The dial gauge of a steam steriliser takes its pressure from the chamber through a pipe that must keep live steam at 134 °C away from the gauge's mechanism. Each end enters a compression fitting for 8 mm tube, 10 mm deep, and both fittings' mouths face straight down: taking the chamber's mouth as zero, the gauge's mouth lies 42 mm lower and 109.7 mm to the side, and the space beneath is free down to 150 mm. Pressure reaches 0.24 MPa, and 2,000 pipes a year are needed.

Water in the pipe will shield the gauge, so the pipe has to hold water by itself. I bend it to a U that hangs below both fittings. Steam condenses in it and stays there, and the gauge feels the pressure through this plug.

The bottom of the U runs 70 mm below the gauge's mouth and 112 mm below the chamber's. With 10 mm inside each fitting, the legs are 80 and 122 mm long. They are parallel, and their difference matches the 42 mm between the mouths, so both ends can be pushed up into their fittings together.

The tube is annealed 304, 8 mm outside with a 1 mm wall. Pressure loads that wall with only 0.24 x 3.5 / 1 = 0.8 MPa. The two bends have a radius of 20 mm, 2.5 times the diameter, which soft tube takes without collapsing. About 50 mm of straight tube is left below the gauge's fitting, so its nut can slide clear.

CAD program (FreeCAD, mm):

```python
"""Gauge pipe, drawn with +x pointing down; the origin is its end in the chamber's fitting, 10 mm above that fitting's mouth."""

from math import cos, radians, sin
import FreeCAD as App
import Part
from FreeCAD import Vector

WIDTH = 460
HALF = WIDTH / 2
BORE = 350
SOCKET_L = 16
SOCKET_R = BORE / 2 + SOCKET_L  # outer end of the chamber's socket, whose inner end is flush with the bore
GAUGE_PORT = (340, 765)
PIPE_D, PIPE_WALL, PIPE_BEND, PIPE_GRIP = 8, 1, 20, 10
ELBOW_RISE = 12
ELBOW_REACH = 24
GAUGE_X = 152
GAUGE_Z = 723
GAUGE_STEM = 38  # from the panel's face to the elbow
X = Vector(1, 0, 0)
Y = Vector(0, 1, 0)
Z = Vector(0, 0, 1)


def polar(r, angle, z=0):
    return Vector(r * cos(radians(angle)), r * sin(radians(angle)), z)


def hairpin(first, span, second, bend, d, wall=0):
    """Rod or tube bent to a U: it starts at the origin along +x, crosses along +y and returns along -x."""
    near = Vector(first - bend, bend, 0)
    far = Vector(first - bend, span - bend, 0)
    a, b = near - Y * bend, near + X * bend
    c, e = far + X * bend, far + Y * bend
    path = Part.Wire([
        Part.makeLine(Vector(0, 0, 0), a),
        Part.Arc(a, near + polar(bend, -45), b).toShape(),
        Part.makeLine(b, c),
        Part.Arc(c, far + polar(bend, 45), e).toShape(),
        Part.makeLine(e, Vector(first - second, span, 0)),
    ])

    def rod(r):
        profile = Part.Wire([Part.makeCircle(r, Vector(0, 0, 0), X)])
        return path.makePipeShell([profile], True, False)

    part = rod(d / 2)
    if wall:
        part = part.cut(rod(d / 2 - wall))
    return part


def mouth(origin, z_dir):
    """The mouth of an elbow that stands on origin along z_dir and turns down."""
    return origin + z_dir * ELBOW_RISE - Z * ELBOW_REACH


def pipe_run(start, end, out, clear):
    """The three lengths of a pipe between two mouths that face the same way."""
    along = (end - start).dot(out)
    across = end - start - out * along
    first = PIPE_GRIP + clear + max(along, 0)
    return first, across.Length, first - along


GAUGE_RUN = pipe_run(
    mouth(polar(SOCKET_R, *GAUGE_PORT), polar(1, GAUGE_PORT[0])),
    mouth(Vector(GAUGE_X, GAUGE_STEM - HALF + 8, GAUGE_Z), Y),
    Vector(0, 0, -1),
    70,
)  # its loop traps water ahead of the gauge

result = hairpin(*GAUGE_RUN, PIPE_BEND, PIPE_D, PIPE_WALL)
Part.show(result)
```
